The right rocker turns the motion of two cranks into leg swing in a walking toy. Datum: the axis of its pivot pin, x toward the other crank's pin, y square to it, z outward from the cranks' faces; mm.

- Pivot pin: acetal, 4.6 across, to z = 5.5, on a crank of 7 mm throw. A washer-head screw closes its end.
- Driving pin: acetal, 3.6 across, to z = 2.9, of which the last 0.4 mm tapers as a lead-in. It moves along x between 11.1 and 30.7 from the pivot.
- Front leg's link: pinned at (15, −7).
- Hind leg's link: pinned at (8.5, 12).
- Both links: 4.4 mm bores, lying from z = 3.1 to 5.3. They must turn freely and stay on.

It swings about 11° each way, 1.4 times a second, in grease. The driving pin pushes with up to 50 N, and a forced leg loads a link with up to 45 N. We need 100,000 a year.

Four points in one plane suggest a flat plate with a slot, and I mould it in nylon, which slides well on the crank pins. The plate is 2.6 mm thick. The driving pin is round and the slot's sides are flat, so it bears along a line, 2.2 mm long without the pin's lead-in. At 50 N that is 23 N/mm, and with moduli of 2.8 GPa for acetal and 1.2 GPa for moist nylon the peak (Hertz) pressure is about 63 MPa. Moist nylon yields at about 45 MPa in tension, and under a line contact at about 1.67 times that, 75 MPa, so the pin doesn't dent the slot. The sum doesn't cover wear, which a run in grease must still show.

The slot is 3.8 mm wide. Its end centres lie at 10.9 and 30.9 mm, about 0.2 mm beyond the pin's travel at each end, so the pin never strikes them. The far end stays closed, with 1.3 mm of wall, to tie the two sides together.

Round the pivot a boss makes the bearing 5 mm long, which keeps the plate from tilting under links that pull beside it. Its bore is 4.85 mm.

Each link turns on a 4.2 mm boss that ends at z = 5.5, just above the link. A washer-head screw in its 1.7 mm hole then tightens on the boss and leaves the link free.

The model, in CadQuery:

```python
"""Rocker right. x and y are the brief's; z = 0 lies 19.8 mm below the cranks' faces, so the plate starts at z = 20.1."""

import math
import cadquery as cq

RUN_PLAY = 0.25
LINK_SCREW_PILOT = 1.7
LINK_SCREW_BOSS = 4.2
FRONT_ARM = (15, -7)
HIND_ARM = (8.5, 12)
CRANK = (30, 73)
SIT = (46, 59.5)
CRANK_THROW = 2.8
CRANK_PIN_D = 3.6
SIT_THROW = 7
SIT_PIN_D = 4.6
LEVER_Z = 20.1
LEVER_T = 2.6
LINK_T = 2.2
EYE_D = 7.4
O = (0, 0)

LINK_Z = LEVER_Z + LEVER_T + 0.2
LINK_BOSS_Z = LINK_Z + LINK_T + 0.2

near, far = (math.dist(CRANK, SIT) + way * (CRANK_THROW + SIT_THROW + 0.2) for way in (-1, 1))
arms = [FRONT_ARM, HIND_ARM]
slot_w = CRANK_PIN_D + 0.2

lever = (
    cq.Workplane("XY", origin=(0, 0, LEVER_Z))
    .polyline([(-0.6, 0), FRONT_ARM, (far - 0.3, 0), HIND_ARM])
    .close()
    .offset2D(EYE_D / 2 - 0.2, "arc")
    .extrude(LEVER_T)
    .pushPoints([((near + far) / 2, 0)])
    .slot2D(far - near + slot_w, slot_w)
    .cutBlind(LEVER_T)
    .pushPoints(arms)
    .circle(LINK_SCREW_BOSS / 2)
    .extrude(LINK_BOSS_Z - LEVER_Z)
    .pushPoints([O])
    .circle((SIT_PIN_D + 2.8) / 2)
    .extrude(LINK_Z + LINK_T - LEVER_Z)
    .pushPoints(arms)
    .circle(LINK_SCREW_PILOT / 2)
    .cutBlind(LINK_BOSS_Z - LEVER_Z)
    .pushPoints([O])
    .circle((SIT_PIN_D + RUN_PLAY) / 2)
    .cutBlind(LINK_BOSS_Z - LEVER_Z)
)

result = lever
```
